Dust and swarf fall on a robot track, and this cover keeps them off the guides and drive along the middle of the bed. Its datum is the bed's centre and the top of its supports. These are 720 mm long across the bed: two 60 mm wide at ±330 mm, and two 100 mm wide at ±990 mm, shared with the end covers. M5 screws enter at ±962 mm along and ±220 mm across. A carriage travels round the cover: its deck is 11 mm above the supports, its side plates are 395 mm from the centre line, and an oil tube passes beneath the cover's edges 22 mm below the supports' top. Nobody walks on it. It must come off with the carriage in place. Its screws also bond it to the bed's protective earth. Sixty are made a year.

The carriage leaves a narrow gap all round, so the cover is one sheet of 3 mm DC01, 780 mm wide, with both long edges folded down. It clears the side plates by 5 mm. Above it are 8 mm, of which the screws' button heads take 2.75.

The lips reach 15 mm below the supports' top. That shields the edges from falling swarf and stiffens them, and still leaves 7 mm over the oil tube.

The longest free span is 600 mm. Under its own weight the sheet sags less than 1 mm there, even with no help from the lips. A person's weight is outside its duty.

Its section is the same from end to end, so it slides out lengthwise through the carriage. At 1,978 mm long it ends 1 mm short of the middle of each shared support, which is its half of the seam. Four 6.6 mm holes give the M5 screws room for folding and welding errors. Powder coating protects it, except on the seats under the four screw heads: these are masked and stay bare, so that the screws earth the cover.

CAD program (build123d, mm):

```python
"""Middle cover. The origin is at the bed's centre on the sheet's top face, 3 mm above the supports' top; x runs along the bed and z up."""

from typing import NamedTuple
from build123d import *

BED_W = 780
COVER_T = 3
COVER_LIP = 18
SEAM_X, SEAM_GAP = 990, 2
COVER_SCREW_PITCH = 56
COVER_SCREW_Y = 220
MIDDLE_COVER_L = 2 * SEAM_X - SEAM_GAP
PITCH = {5: 0.8, 6: 1, 8: 1.25, 10: 1.5, 12: 1.75, 16: 2, 20: 2.5}
TAP_DRILL = {5: 4.2, 6: 5, 8: 6.8, 10: 8.5, 12: 10.2, 16: 14, 20: 17.5}
CLEARANCE = {5: 6.6, 6: 6.6, 8: 9, 10: 11, 12: 13.5, 16: 17.5}
COUNTERBORE = {6: 11, 8: 15, 10: 18, 12: 20, 16: 26}
LEAD_IN = 0.5
UP, DOWN, FRONT, REAR, LEFT, RIGHT = (0, 0, 1), (0, 0, -1), (0, -1, 0), (0, 1, 0), (-1, 0, 0), (1, 0, 0)


class Holes(NamedTuple):
    """Equal holes: their mouths, finished size and direction, and a counterbore where a head is sunk."""
    at: list
    d: float
    depth: float
    along: tuple = DOWN
    kind: str = "drill"
    blind: bool = False
    head: float = 0
    sunk: float = 0
    run_out: float = 3  # pitches drilled under a thread

    @property
    def core(self):
        return TAP_DRILL[self.d] if self.kind == "tap" else round(self.d) - 0.2 if self.kind == "ream" else self.d

    @property
    def core_depth(self):
        return self.depth + (self.run_out * PITCH[self.d] if self.kind == "tap" else 0)


def clear(size, at, depth, along=DOWN, sunk=0):
    return Holes(at, CLEARANCE[size], depth, along, head=COUNTERBORE[size] if sunk else 0, sunk=sunk)


def row(count, pitch, middle=0):
    return [middle + (k - (count - 1) / 2) * pitch for k in range(count)]


def pair(pitch, middle=0):
    return row(2, pitch, middle)


def grid(xs, ys, zs):
    xs, ys, zs = ([v] if isinstance(v, (int, float)) else v for v in (xs, ys, zs))
    return [(x, y, z) for x in xs for y in ys for z in zs]


def facing(point, way):
    """A place whose z axis points that way."""
    return Pos(*point) * {UP: Rot(), DOWN: Rot(X=180), FRONT: Rot(X=90), REAR: Rot(X=-90), LEFT: Rot(Y=-90), RIGHT: Rot(Y=90)}[way]


def mouths(holes):
    return [facing(p, tuple(-v for v in holes.along)) for p in holes.at]


def drill(table):
    """Cuts a table of holes into the part that is being built."""
    for holes in table.values():
        with Locations(*mouths(holes)):
            if holes.sunk:
                CounterBoreHole(holes.d / 2, holes.head / 2, holes.sunk, holes.depth)
            elif holes.kind == "ream":
                CounterSinkHole(holes.d / 2, holes.d / 2 + LEAD_IN, holes.depth, 90)
            else:
                Hole(holes.d / 2, holes.depth)
            if holes.blind and holes.kind == "tap":
                Hole(holes.core / 2, holes.core_depth)


def folded_section(path, thickness):
    """A folded sheet's section across x, from its middle line; the inside radius is one thickness."""
    with BuildSketch(Plane.YZ) as section:
        with BuildLine():
            FilletPolyline(*path, radius=1.5 * thickness)
        trace(line_width=thickness)
    return section.sketch


LIP_Y = (BED_W - COVER_T) / 2
COVER_PATH = [(-LIP_Y, -COVER_LIP), (-LIP_Y, -COVER_T / 2), (LIP_Y, -COVER_T / 2), (LIP_Y, -COVER_LIP)]
MIDDLE_COVER_HOLES = {"rib": clear(5, grid(pair(2 * SEAM_X - COVER_SCREW_PITCH), pair(2 * COVER_SCREW_Y), 0), COVER_T)}
length = MIDDLE_COVER_L
holes = MIDDLE_COVER_HOLES

with BuildPart() as part:
    extrude(folded_section(COVER_PATH, COVER_T), length / 2, both=True)
    drill(holes)

result = part.part
```
